Datum: the vessel's axis and this plate's top face; the front is −y.
- Job: hold a glass reactor vessel by its flange and let it slide out to the front. Its neck is 98 mm across; flange and body are 115 mm.
- A rubber pad, 122 mm outside, lies under the flange. Its seat is 1.7 ±0.05 mm below the datum.
- Four posts come from below at x ±84, y ±55, with 5.9 mm spigots 8 mm long, grooved 4 mm above their shoulders.
- Three lid studs with M5 feet, 8 mm long, stand at radius 71, at 90°, 210° and 330°. Each pulls up with 270 N.
- Two carrying handles of 10 mm rod: legs at x ±88, y ±39.5, ends level with the underside, a 4.3 mm cross hole 5 mm up, aimed at the nearest post. Each may carry 70 N.
- Steam at 121 °C; 300 a year.

A vessel that leaves sideways needs a horseshoe. I cut it by laser from 304 plate, then mill the pad's seat and drill the holes.

The throat is 102 mm wide, 2 mm clear of the neck on each side, and flares to 104 mm at the mouth to guide the glass in. The seat is 122.6 mm across, which leaves a ledge 10.3 mm wide under the pad.

The thickness follows from the posts. Their sockets are 8.5 mm deep, so 10 mm of plate leaves 1.5 mm above them and the top stays closed. M4 set screws from the edge enter the spigots' grooves.

Each handle leg lies in a notch whose 5 mm corner fits the rod. Its M4 screw enters at mid-thickness, and the tapped hole runs on into the post's socket, so drill and tap can pass right through.

CAD program (build123d, mm):

```python
"""Support. z = 0 is the plate's underside; the datum, its top face, is at z = 10."""

from math import acos, atan2, cos, degrees, hypot, radians, sin
from build123d import *

STAND, STAND_SIDE, STAND_CORNER, PLATE, PLATE_EDGE = 185, 120, 5, 10, 0.7
POST_X = 84
POST_Y = 55
SPIGOT_D, SPIGOT_L, SET_Z = 6, 8, 4
THROAT, THROAT_Y, MOUTH, ARM_Y, NOTCH_X, NOTCH_Y = 102, 30, 104, 70, 74, 29
HANDLE_D = 10
HANDLE_X = 88
HANDLE_Y = 39.5
HANDLE_SCREW_Z = 5
HANDLE_REACH = hypot(HANDLE_X - POST_X, HANDLE_Y - POST_Y)  # each screw points at its post, so that drill and tap pass the far ear
STUD_R, STUD_ANGLES, STUD_L, STUD_POINT = 71, (90, 210, 330), 31, 4
STUD_THREADS = [(5, 0.8, -8, -1.6), (6, 1, STUD_L - STUD_POINT, 16)]
CUSHION_OD = 122
CUSHION_SEAT = 1.7
UP = (Align.CENTER, Align.CENTER, Align.MIN)
DOWN = (Align.CENTER, Align.CENTER, Align.MAX)
CUT = Mode.SUBTRACT
CORNERS = [(-1, -1), (1, -1), (1, 1), (-1, 1)]
POSTS = [(sx * POST_X, sy * POST_Y) for sx, sy in CORNERS]
FLANK = degrees(atan2(STAND_SIDE, STAND) + acos(STAND / hypot(STAND, STAND_SIDE)))  # where a straight flank meets the round back
SET_ANGLES = [degrees(atan2(sy * sin(radians(FLANK)), sx * cos(radians(FLANK)))) for sx, sy in CORNERS]


def polar(r, angle):
    return r * cos(radians(angle)), r * sin(radians(angle))


def radial(r, angle, z):
    """A place at radius r whose z axis points outward."""
    return Rot(0, 0, angle) * Pos(r, 0, z) * Rot(0, 90, 0)


def plate_outline():
    x, y = polar(STAND / 2, FLANK)
    with BuildSketch() as outline:
        Circle(STAND / 2)
        Polygon((STAND / 2, -STAND_SIDE / 2), (STAND / 2, STAND_SIDE / 2), (x, y), (-x, y),
                (-STAND / 2, STAND_SIDE / 2), (-STAND / 2, -STAND_SIDE / 2), (-x, -y), (x, -y), align=None)
        fillet([v for v in outline.vertices() if abs(abs(v.Y) - STAND_SIDE / 2) < 0.01], STAND_CORNER)
    return outline.sketch


def support_outline():
    """A horseshoe, open to the front, with a notch for each handle."""
    leg_x, leg_y = HANDLE_X - HANDLE_D / 2, HANDLE_Y + HANDLE_D / 2
    notch = [(STAND, leg_y), (leg_x, leg_y), (leg_x, HANDLE_Y - HANDLE_D / 2), (NOTCH_X, NOTCH_Y)]
    notch += [(x, -y) for x, y in notch[::-1]]
    throat = [(MOUTH / 2, -ARM_Y), (THROAT / 2, -THROAT_Y), (THROAT / 2, 0)]
    with BuildSketch() as outline:
        add(plate_outline())
        Circle(THROAT / 2, mode=CUT)
        Polygon(*throat, *[(-x, y) for x, y in throat[::-1]], align=None, mode=CUT)
        with Locations((0, -ARM_Y)):
            Rectangle(STAND, STAND, align=(Align.CENTER, Align.MAX), mode=CUT)
        for side in (1, -1):
            Polygon(*[(side * x, side * y) for x, y in notch], align=None, mode=CUT)
        for x, y, r in ((leg_x, leg_y, HANDLE_D / 2), (NOTCH_X, NOTCH_Y, 6), (MOUTH / 2, ARM_Y, 2)):
            fillet([v for v in outline.vertices() if hypot(abs(v.X) - x, abs(v.Y) - y) < 0.01], r)
    return outline.sketch


def handle_screw_axis(sx, sy):
    """At the middle of a handle's leg, pointing away from its post."""
    return Pos(sx * HANDLE_X, sy * HANDLE_Y) * radial(0, degrees(atan2(sy * (HANDLE_Y - POST_Y), sx * (HANDLE_X - POST_X))), HANDLE_SCREW_Z)


with BuildPart() as support:
    extrude(support_outline(), PLATE)
    chamfer(support.edges().group_by(Axis.Z)[-1], PLATE_EDGE)
    with Locations((0, 0, PLATE)):
        Hole(CUSHION_OD / 2 + 0.3, CUSHION_SEAT)
    with Locations(*[polar(STUD_R, a) for a in STUD_ANGLES]):
        Cylinder(STUD_THREADS[0][0] / 2, PLATE, align=UP, mode=CUT)
    with Locations(*POSTS):
        Cylinder(SPIGOT_D / 2, SPIGOT_L + 0.5, align=UP, mode=CUT)
    with Locations(*[Pos(*p) * radial(0, a, SET_Z) for p, a in zip(POSTS, SET_ANGLES)]):
        Cylinder(2, PLATE, align=UP, mode=CUT)
    with Locations(*[handle_screw_axis(*corner) for corner in CORNERS]):  # M4, through into the post's socket
        Cylinder(2, HANDLE_REACH, align=DOWN, mode=CUT)

result = support.part
```
